A collision radar looks forward from inside the round nose of an inspection drone. The nose dome blocks its beam, so an opening in it needs a window.

Datum: the dome's centre.
- Dome: outside radius 70, wall 1.2 mm.
- Radar: 77 GHz. Its face is 28 mm wide and 40 mm high, with its middle 10.5 mm ahead of the centre and 4 mm above it. It needs a clear view of 50 degrees to each side and 10 degrees up and down.
- Two M4 screws come in radially through the dome, 63 degrees to each side of an axis that points forward and 5 degrees up. The window must bring their threads.
- The outside should be flush with the dome, and air pressure in flight must not push the window in.
- It must come off for repair. No metal in the beam.
- 20 a year.

The beam sets the wall. In a resin with a permittivity near 3, a 77 GHz wave is 3.9/1.73 = 2.25 mm long, and a wall of whole half-waves reflects least. The window is therefore two of them, 2.25 mm, thick; the resin's permittivity has still to be measured. Resin printing holds such a wall on a sphere and needs no mould for 20 pieces.

Seen from the front the window is a lens, 116 mm wide and 34 mm high in the middle, centred on the raised axis. From the middle of the radar's face it opens more than 60 degrees to each side, and up and down at least 14 in the middle and 10 at 50 degrees out. The face is taller than the window, though: 50 degrees out, the full 10 up and down are clear only from 1 mm below its middle to 2 mm above. At 77 GHz an aerial with a beam 20 degrees high is itself about 51 x 3.9/20 = 10 mm high, so the window as drawn misses the clear view. It and the dome's opening must become higher: with a half angle of 20 degrees instead of 14 the window is 2 x 70 x sin 20 = 48 mm high, and the middle 10 mm of the face are clear. The aerial's height and place in the face have still to be checked on the radar's data sheet; an aerial that reaches beyond these 10 mm needs a still higher window.

Its outside continues the dome's 70 mm sphere. A flange, 1 mm thick, reaches 3 mm behind the dome all round, covers the gap and lines the window up flush.

Two 9 mm bosses on the flange's ends take M4 threaded inserts, 5 mm in diameter and 6 mm long, which are glued in, as cured resin doesn't melt round them. The screws draw them outward against the dome, which holds the window against air pressure and keeps the metal out of the view.

The model, in build123d:

```python
"""Radome. The pale window of the collision radar; its flange lies inside the dome."""

import math
from build123d import *

UP = (Align.CENTER, Align.CENTER, Align.MIN)
SIDES = (-1, 1)  # left, right
GLUE = 0.05
POD_R = 70
DOME_WALL = 1.2
RADOME_HALF_ANGLE, RADOME_RAISE, RADOME_Y, RADOME_SCREW_TURN, RADOME_BOSS = 14, 5, 58, 63, (9, 7)


def sin(degrees):
    return math.sin(math.radians(degrees))


ACROSS = Location(Plane.YZ)  # a flat piece's x runs along the span, and its thickness aft
RADOME = Rot(0, RADOME_RAISE, 0)  # about the dome's centre
RADOME_SCREWS = [RADOME * Rot(0, 0, -side * RADOME_SCREW_TURN) * Rot(0, -90, 0) for side in SIDES]  # z outward


def radome_gore(grow):
    """The lens-shaped opening across the dome's tip that the radome fills."""
    with BuildPart() as gore:
        with BuildSketch(Plane(RADOME * ACROSS)):
            Ellipse(POD_R + grow, POD_R * sin(RADOME_HALF_ANGLE) + grow)
            Rectangle(2 * (RADOME_Y + grow), POD_R, mode=Mode.INTERSECT)
        extrude(amount=-2 * POD_R)
    return gore.part


inside = POD_R - DOME_WALL - GLUE
with BuildPart() as flange:
    Sphere(inside, rotation=(90, 0, 0))
    add(radome_gore(3), mode=Mode.INTERSECT)
    with Locations([screw * Pos(0, 0, inside - RADOME_BOSS[1]) for screw in RADOME_SCREWS]):
        Cylinder(RADOME_BOSS[0] / 2, RADOME_BOSS[1] - 0.2, align=UP)
with BuildPart() as radome:
    Sphere(POD_R, rotation=(90, 0, 0))
    add(radome_gore(0), mode=Mode.INTERSECT)
    add(flange.part)
    Sphere(inside - 1, rotation=(90, 0, 0), mode=Mode.SUBTRACT)
    with Locations([screw * Pos(0, 0, inside - RADOME_BOSS[1]) for screw in RADOME_SCREWS]):
        Cylinder(RADOME_BOSS[0] / 2, RADOME_BOSS[1] - 0.2, align=UP)
        Cylinder(2.52, RADOME_BOSS[1], align=UP, mode=Mode.SUBTRACT)

result = radome.part
```
